The blind end of a pump's crankcase has an open bearing bore that must be closed against oil, and the bearing must be kept from creeping outwards. Take the boss face as zero.

The boss is 85 mm across and its bore 61.99 mm, with a tapered mouth 0.9 mm deep. The bearing's outer ring, 62 mm, ends 10 mm down. Its inner ring, up to 36 mm across, turns and must not be touched; the shaft ends 10.5 mm down. Four M6 holes are tapped in the boss on a 37 mm radius, at 45° to the vertical. An O-ring 59 x 1.5 is in stock for this bore.

Inside there is warm splashed oil at no pressure, outside water spray. We make 5,000 pumps a year with one cover each.

The cover has to seal and to act as a stop, so one spigot does both. It is die-cast in A380, and the spigot is then turned.

The spigot is 61.95 mm across, which centres it in the bore, and 9.8 mm long. That leaves 0.2 mm before the bearing's outer ring: the ring can't wander, and the screws never clamp it. The spigot's end is a ring from 52 to 61 mm, well clear of the inner ring. Its hollow middle keeps the wall near 5 mm and widens toward the open end for draft.

The O-ring groove lies 3.8 to 6 mm down, below the bore's tapered mouth. It is 1.2 mm deep, which squeezes the 1.5 mm cord by nearly a fifth.

The flange is 4 mm thick and 85 mm across, like the boss. Its four 6.4 mm holes are slightly tapered, so they can be cast.

CAD program (CadQuery, mm):

```python
"""Side cover."""

from math import cos, radians, sin
import cadquery as cq

BOSS_D, BOSS_HOLE_R = 85, 37
BOSS_HOLES = [(BOSS_HOLE_R * cos(radians(a)), BOSS_HOLE_R * sin(radians(a))) for a in (45, 135, 225, 315)]
BEARING_D = 62
COVER_HOLE = 6.4
SIDE_COVER_T, SPIGOT_L, SPIGOT_GROOVE = 4, 9.8, -6
PLAY = 0.05
GROOVE = 2.2
GROOVE_GAP = 1.2


def profile(*points, radius, at):
    """A half section through (radius, height) points; those listed in at are rounded."""
    sketch = cq.Sketch().polygon([*points, points[0]])
    for i in at:
        corner = cq.selectors.NearestToPointSelector((*points[i], 0))
        sketch = sketch.reset().vertices(corner).fillet(radius)
    return sketch.reset()


def grooved(r, start, width=GROOVE, depth=GROOVE_GAP):
    """The corners of an O-ring's groove in a radius r."""
    return [(r, start), (r - depth, start), (r - depth, start + width), (r, start + width)]


r = (BEARING_D - PLAY) / 2
section = profile((0, 0), (r - 5.5, 0), (r - 5, -SPIGOT_L), (r - 0.5, -SPIGOT_L), (r, 0.5 - SPIGOT_L), *grooved(r, SPIGOT_GROOVE), (r, 0), (BOSS_D / 2, 0),
                  (BOSS_D / 2 - 0.2, SIDE_COVER_T), (0, SIDE_COVER_T), radius=1, at=[1, 11])
cover = cq.Workplane("XZ").placeSketch(section).revolve(360, (0, 0, 0), (0, 1, 0))

hole = cq.Solid.makeCone(COVER_HOLE / 2, COVER_HOLE / 2 + 0.2, SIDE_COVER_T)
for u, v in BOSS_HOLES:
    cover = cover.cut(cq.Workplane(obj=hole.translate(cq.Vector(u, v, 0))))

result = cover
```
